The robot's tray rests on a steel bar in each palm. Round that bar goes a hand, for looks only. The same hand serves left and right: 300 a year, on a small tooling budget.

Lengths run forward from the wrist, and heights from the bar's middle. The bar is 20 wide and 8 thick and ends at 157. M6 studs pass down through it at 17 and 140, and stand out below. Round each stud a spacer, 12 in diameter, stands on the bar's top and holds the tray's carrier, whose underside is 40 up. A sensor rail crosses from 224 to 244, with its underside 10 up.

The forearm is a hollow shell with a 3 mm wall. From the wrist to 71 forward it is cut open, flat, at 12.5 below the bar's middle, and the hand is bonded on the rim that this leaves. Over its outside the rim is 65 wide at the wrist, 58 at 30 forward and 49 at 45. The hand slides on from the front. Guests touch it and staff wipe it, so it should be smooth, white and without seams.

Nothing rests on the hand, so it can be a thin hollow skin. Rotomoulding in PA6 with a 3 mm wall gives it in one piece, in a cheap tool. The line where the tool's halves meet is sanded flush, and the hand is then painted white.

It is a flat paddle, 222 long, up to 76 wide and about 25 thick. Near the wrist the underside is plane at 12.5 below the bar's middle, to lie on the forearm's rim and be glued there. With lower corners as round as the upper ones, this plane would be only 37 wide at the wrist. The corners would stand off the rim there, by 3 at its inner edge and over 7 at its outer one, and meet it only from about 50 forward. So I draw the section deeper near the wrist and cut it off at the plane, which is then 64 wide at the wrist, 62 at 30 forward and 54 at 45. That covers the rim, but for a strip of about 0.5 along its outer edges at the wrist. The tip ends about 2 short of the sensor rail. It also thins down to 7 above the bar's middle, 3 lower than the rail's underside, so a hand that comes out a little long still clears it.

At the wrist I rout a slot for the bar, 29 by 8.2 with round ends. Between those ends it is 20.8 wide, just enough for the bar's square corners. The top has two 13 mm holes for the spacers, which must stand on steel and not on the plastic. The underside has two 8 mm holes, where only the studs pass.

CAD program (CadQuery, mm):

```python
"""Hand. It points along -y, and z = 0 is the bar's middle. Lengths run from the elbow, so the wrist is at 255 (y = -255)."""

import math
import cadquery as cq

WALL = 3
COVER_PLAY = 0.2
HAND = ((255, 33, -21, 13, 3.5), (300, 37, -14, 13, 3.5), (360, 38, -12, 13, 3.3), (420, 35, -10, 12, 3), (455, 26, -7, 11, 2.7), (471, 16, -4, 9, 2.4), (477, 7, -1, 7, 2.2))
WRIST, PALM = HAND[0][0], -12.5  # the first rows reach below the palm's plane, so that it is cut wide enough for the forearm's rim
STUDS = (272, 395)
PALM_BAR = (20, 8, 182, 412)  # width, thickness, from, to
WRIST_SLOT, STUD_HOLE, SPACER_HOLE = (29, PALM_BAR[1] + COVER_PLAY), 8, 13


def blend(rows):
    """The row at any share of the way along a smooth curve through the given rows."""
    steps = [math.dist(a[:4], b[:4]) for a, b in zip(rows, rows[1:])]
    rates = [[(v - u) / h for u, v in zip(a, b)] for a, b, h in zip(rows, rows[1:], steps)]
    inner = [[(p * g + q * h) / (g + h) for p, q in zip(a, b)] for a, b, h, g in zip(rates, rates[1:], steps, steps[1:])]
    slopes = [[2 * r - s for r, s in zip(rates[0], inner[0])], *inner, [2 * r - s for r, s in zip(rates[-1], inner[-1])]]

    def row(share):
        s, k = share * sum(steps), 0
        while k < len(steps) - 1 and s > steps[k]:
            s, k = s - steps[k], k + 1
        t, h = s / steps[k], steps[k]
        return [(1 + 2 * t) * (1 - t) ** 2 * a + t * (1 - t) ** 2 * h * p + t * t * (3 - 2 * t) * b + t * t * (t - 1) * h * q for a, b, p, q in zip(rows[k], rows[k + 1], slopes[k], slopes[k + 1])]

    return row


def spot(row, angle):
    """A point on one row's outline."""
    length, half, low, high, n = row
    c, s = math.cos(angle), math.sin(angle)
    r = (abs(c) ** n + abs(s) ** n) ** (-1 / n)
    return cq.Vector(half * r * c, -length, (high + low) / 2 + (high - low) / 2 * r * s)


def skin(rows):
    """A smooth solid along -y through the rows."""
    row, count, around = blend(rows), 3 * len(rows), 32
    shares = [0.2 * i / count + 0.4 * (1 - math.cos(math.pi * i / count)) for i in range(count + 1)]  # closer at the ends
    angles = [math.pi / 2 + 2 * math.pi * k / around for k in range(around)]
    rings = []
    for share in shares:
        points = [spot(row(share), angle) for angle in angles]
        edge = cq.Edge.makeSpline(points, periodic=True, parameters=list(range(around + 1)))
        rings.append(cq.Wire.assembleEdges([edge]))
    return cq.Workplane(obj=cq.Solid.makeLoft(rings))


def inset(rows, wall):
    """The rows of the room inside a thin cover."""
    return tuple((s, half - wall, low + wall, high - wall, n) for s, half, low, high, n in rows)


def hand_body(depth=0):
    """A paddle, flat where it lies on the forearm."""
    rows, start = HAND, 0
    if depth:
        rows = inset(HAND[:-2], depth) + ((HAND[-2][0] - 2, 13, -1, 6, 2.4), (HAND[-1][0] - depth, 5, 1, 5, 2.2))
        start = WRIST + depth
    room = cq.Workplane("XZ", origin=(0, -start, PALM + depth)).box(100, 50, 500, centered=(True, False, False))
    return skin(rows).intersect(room)


wrist_slot = cq.Workplane("XZ", origin=(0, -WRIST, 0)).slot2D(*WRIST_SLOT).extrude(WALL + 1, both=True)
studs = [(0, -s) for s in STUDS]
spacer_holes = cq.Workplane("XY").pushPoints(studs).circle(SPACER_HOLE / 2).extrude(30)
stud_holes = cq.Workplane("XY").pushPoints(studs).circle(STUD_HOLE / 2).extrude(-30)

result = (
    hand_body()
    .cut(hand_body(WALL))
    .cut(wrist_slot)
    .cut(spacer_holes)
    .cut(stud_holes)
)
```
